A picking robot stands on a frame of four aluminium posts. This part joins the posts and gives the robot a flat, repeatable seat.

From the centre, in mm:
- Posts: 80 square, their outer faces 190 out. Each has four M8 threads in its top, at x and y = ±130 and ±170.
- Front and back rails: M6 slot nuts at x = −70, 0 and 70, y = ±170. Their screw heads must not stand proud.
- Robot's foot: 230 square, four M12 screws at x and y = ±95, reaching 21.5 below the seat.
- Two Ø8 dowels at (55, 104) and (−55, −104), 10 deep.
- Load: 415 N m of tilt and 370 N m of twist from the robot.
- The posts' sawn ends should be covered; people brush past the edges.
- Yearly need: 1,500.

The robot's screws set the thickness. Threaded straight into aluminium, M12 wants close to two diameters of engagement, and a 25 mm plate takes the full 21.5 mm. Tilting over a corner, one screw sees about 415 / 0.269 = 1.5 kN, which such a thread holds easily.

Ground 6061 tooling plate arrives flat, so the seat needs no facing. The plate is 382 mm square, 1 mm beyond the posts on each side, and hides their sawn ends. Corners are rounded to 3 mm and edges chamfered 0.5 mm for passing hands.

Sixteen Ø9 mm holes lead to the posts. The six Ø6.6 mm rail holes have spot faces 6.5 mm deep that sink the M6 heads. The dowel holes are reamed 11 mm deep, so the pins set the robot's place and its screws only clamp. All holes are drilled from above; only the dowel holes are blind.

The part in FreeCAD (millimetres):

```python
"""Top plate."""

import math
import FreeCAD as App
import Part
from FreeCAD import Vector

CLEAR = {6: 6.6, 8: 9}
SPOT_FACE = {6: 11}
FOOT_BOLTS, FOOT_PINS = 190, [(55, 104), (-55, -104)]
FOOT_BOLT_D = 12
FOOT_PIN_D = 8
FOOT_PIN_DEPTH = 11
PEDESTAL_W, TOP_T, RAIL_GRIP, PLATE_R, PLATE_EDGE = 380, 25, 18.5, 3, 0.5
TOP_W = PEDESTAL_W + 4 * PLATE_EDGE  # it covers the posts' sawn ends
POST_W = 80
RAIL_W = 40
RAIL_SCREWS = [(x, (PEDESTAL_W - RAIL_W) / 2) for x in (-70, 0, 70)]  # through the top plate, at the front and the back
DRILL_POINT = 140


def rounded_box(width, height, thickness, radius):
    box = Part.makeBox(width, height, thickness, Vector(-width / 2, -height / 2, 0))
    upright = [e for e in box.Edges if abs(e.Vertexes[0].Z - e.Vertexes[-1].Z) > 1e-6]
    return box.makeFillet(radius, upright)


def square(pitch):
    return [(x * pitch / 2, y * pitch / 2) for x, y in ((1, 1), (-1, 1), (-1, -1), (1, -1))]


def pilot_hole(d, depth):
    """Diameter and depth of what is drilled before reaming."""
    return d - 0.2, depth + 1


def drill(shape, spots, d, depth):
    """Flat-bottomed holes from the top face."""
    return shape.cut([Part.makeCylinder(d / 2, depth, Vector(x, y, TOP_T - depth)) for x, y in spots])


def sink(shape, spots, d, depth):
    """It breaks the edge of a hole's mouth."""
    return shape.cut([Part.makeCone(d / 2, d / 2 + depth, depth, Vector(x, y, TOP_T - depth)) for x, y in spots])


def ream(shape, spots, d, depth):
    """Blind reamed holes, with the pilot hole and its drill point below."""
    shape = drill(shape, spots, d, depth)
    d, depth = pilot_hole(d, depth)
    shape = drill(shape, spots, d, depth)
    point = d / 2 / math.tan(math.radians(DRILL_POINT / 2))
    return shape.cut([Part.makeCone(0, d / 2, point, Vector(x, y, TOP_T - depth - point)) for x, y in spots])


POSTS = square(PEDESTAL_W - POST_W)
POST_SCREWS = [(x + u, y + v) for x, y in POSTS for u, v in square(RAIL_W)]

plate = rounded_box(TOP_W, TOP_W, TOP_T, PLATE_R)
rims = [e for e in plate.Edges if abs(e.Vertexes[0].Z - e.Vertexes[-1].Z) < 1e-6]
plate = plate.makeChamfer(PLATE_EDGE, rims)

rails = RAIL_SCREWS + [(x, -y) for x, y in RAIL_SCREWS]
plate = drill(plate, POST_SCREWS, CLEAR[8], TOP_T)
plate = drill(plate, rails, CLEAR[6], TOP_T)
plate = drill(plate, rails, SPOT_FACE[6], TOP_T - RAIL_GRIP)
plate = drill(plate, square(FOOT_BOLTS), FOOT_BOLT_D, TOP_T)
plate = ream(plate, FOOT_PINS, FOOT_PIN_D, FOOT_PIN_DEPTH)
plate = sink(plate, rails, SPOT_FACE[6], PLATE_EDGE)

result = plate
Part.show(result)
```
